- A cabinet door of 2 mm sheet, 660 × 1,272, has a single latch near the middle of its free edge. This part must make the door's free corners press on the gasket too.
- Datum: the door's free edge and its lower edge. The latch's axis is 70 in and 688 up; its hub behind the door has a radius of 16.
- The gasket lies inside the door, all round. It leaves 1,230 free in height, from 21 up, and begins to be clear 22 in from the free edge.
- The part is welded to the flat inside of the door.
- Load: the gasket pushes with 40 N per metre, 85 N of which reach the latch. It is squeezed by 3.
- One per door, 150 doors a year.

The latch holds the door at one point, and the gasket pushes the corners away from it. What is needed is a stiff upright close to the latch.

A box tube, 40 × 20 × 2 in S235, lies with its wide side on the door, which gives room for welds and little height inside the cabinet. It is 1,120 long, so its ends stay well clear of the gasket. Its near edge is 25 mm from the latch's axis, 9 mm beside the hub.

Seen from the latch, the longer end is a cantilever of 612 mm with about 45 N on it, partly spread and partly at the tip. With a second moment of 13,400 mm⁴, its rounded corners counted, the end gives about 0.8 mm, so most of the 3 mm squeeze remains at the corners.

It is plain sawn tube without holes.

CAD program (CadQuery, mm):

```python
"""Door stiffener. Carries the latch's pull to the door's free corners.
The origin is the middle of the tube's lower end, 115 in from the door's free edge and 76 up from its lower edge; z runs up."""

import cadquery as cq

STIFFENER = (40, 20, 2)
STIFFENER_L = 1120

w, h, wall = STIFFENER

bore = (
    cq.Workplane("XY")
    .rect(w - 2 * wall, h - 2 * wall)
    .extrude(STIFFENER_L)
    .edges("|Z")
    .fillet(wall)
)

result = (
    cq.Workplane("XY")
    .rect(w, h)
    .extrude(STIFFENER_L)
    .edges("|Z")
    .fillet(2 * wall)
    .cut(bore)
)
```
